This part joins a rover arm's turning turret to its slewing bearing. One a year. Heights are from the bearing's top face, z = 0.

- Below: the bearing's inner ring, 35 mm bore, eight M4 threads on a 45 mm circle.
- Around it: a fixed plate from z = 0 to 6 holds a 58 x 72 x 8 shaft seal, from z = 0.5 to 8.5. The seal's lip must run on this part.
- Above: two upright cheeks, 10 mm thick and 80 mm long, stand at z = 17 with their middles at x = ±28. Each is held by M5 screws at y = ±34.
- A fixed magnetic switch faces the axis at 90°, z = 10.5, its face at radius 51.5. It must see a 6 x 3 magnet 8° away from it at each end of the ±150° travel. It has one output for each pole, which tells the two ends apart.
- Load, at the peak of the shoulder's and the base's drives: 120 N m tilting, 50 N m turning.
- Salt dust and drizzle come from above.

The seal needs a round, hard track and the cheeks need a wide, flat seat, so I turn both in one piece from 6061 and hard-anodise it for the lip. A 35 mm spigot, 5 mm long, centres it in the bearing. The neck starts at 55 mm and widens to 58 over 4 mm, which leads the lip on without cutting it.

The flange is 100 mm across and 8 mm thick. It leaves 3.5 mm of metal outside the M5 threads, clears the switch, and roofs the seal with a gap of 0.5 mm.

Eight M4 screws hold the tilting moment at about 4 x 120 / (8 x 0.045) = 1330 N each. Two of their heads reach under the cheeks, so all are sunk 4 mm, flush with the top. The two magnets sit in radial holes in the flange's rim, at 248° and 292°, sunk 0.2 mm, one with its north pole outward and the other with its south.

CAD program (FreeCAD, mm):

```python
"""Turret foot."""

from math import cos, radians, sin, tan

import FreeCAD as App
import Part
from FreeCAD import Vector

CLEAR = {3: 3.4, 4: 4.5, 5: 5.5, 6: 6.6}
COUNTERBORE = {3: 6.0, 4: 7.5}
LEAD_IN = 0.4
SLIP = 0.04  # off the shaft, in a reamed or bored hole
WALL_TOP = 457
FRAME_BAR = 10
SEAL_RAMP = (3, 4)
ARM_PLATE_T = 6
SLEW = (35, 95, 15)
SLEW_CIRCLES = (45, 83)
TURRET_SEAL = (58, 72, 8)
ARM_PLATE_Z = WALL_TOP - FRAME_BAR - ARM_PLATE_T
TURRET_TOP, TURRET_D, TURRET_T = 458, 100, 8
CHEEK_IN = 23
CHEEK_T = 10
CHEEK_SCREW = 34
BASE_RANGE = (-150, 150)
BASE_LEAD = 8
MAGNET = (6, 3)
DOWN = Vector(0, 0, -1)
BOTH = (1, -1)


def polar(r, angle):
    return r * cos(radians(angle)), r * sin(radians(angle))


def circle_of(d, count=4, start=45, z=0):
    """Points evenly spaced on a circle."""
    return [Vector(*polar(d / 2, start + 360 * k / count), z) for k in range(count)]


def grid_of(w, h, z=0):
    return [Vector(i * w / 2, j * h / 2, z) for i in BOTH for j in BOTH]


def holes(d, spots, depth, way=DOWN):
    return [Part.makeCylinder(d / 2, depth, spot, way) for spot in spots]


def drilled(d, spots, depth, way=DOWN):
    """Blind holes, with the drill's point."""
    points = [Part.makeCone(d / 2, 0, d / 2 / tan(radians(59)), spot + way * depth, way) for spot in spots]
    return holes(d, spots, depth, way) + points


CHEEK_X = CHEEK_IN + CHEEK_T / 2
TURRET_MAGNETS = [90 - limit + s * BASE_LEAD for s, limit in zip(BOTH, BASE_RANGE)]

top, neck = TURRET_TOP - ARM_PLATE_Z, TURRET_SEAL[0]
spigot_r, neck_r, turret_r = (SLEW[0] - SLIP) / 2, neck / 2, TURRET_D / 2

# Half section, with its sharp edges chamfered
section = [
    (0, -5),
    (spigot_r - LEAD_IN, -5),
    (spigot_r, -5 + LEAD_IN),
    (spigot_r, 0),
    (neck_r - SEAL_RAMP[0] / 2, 0),
    (neck_r, SEAL_RAMP[1]),
    (neck_r, top - TURRET_T),
    (turret_r - LEAD_IN, top - TURRET_T),
    (turret_r, top - TURRET_T + LEAD_IN),
    (turret_r, top - LEAD_IN),
    (turret_r - LEAD_IN, top),
    (0, top),
]
profile = Part.makePolygon([Vector(x, 0, z) for x, z in section + section[:1]])
foot = Part.Face(profile).revolve(Vector(0, 0, 0), Vector(0, 0, 1), 360)

foot = foot.cut(holes(CLEAR[4], circle_of(SLEW_CIRCLES[0], 8, 0, top), top))
foot = foot.cut(holes(COUNTERBORE[4], circle_of(SLEW_CIRCLES[0], 8, 0, top), 4))
foot = foot.cut(holes(5, grid_of(2 * CHEEK_X, 2 * CHEEK_SCREW, top), TURRET_T))

run_in = 1  # the magnet drill starts clear of the rim
for angle in TURRET_MAGNETS:
    spot = Vector(*polar(turret_r + run_in, angle), top - TURRET_T / 2)
    way = Vector(*polar(-1, angle), 0)
    foot = foot.cut(drilled(MAGNET[0] + 0.1, [spot], MAGNET[1] + 0.2 + run_in, way))

result = foot.removeSplitter()
Part.show(result)
```
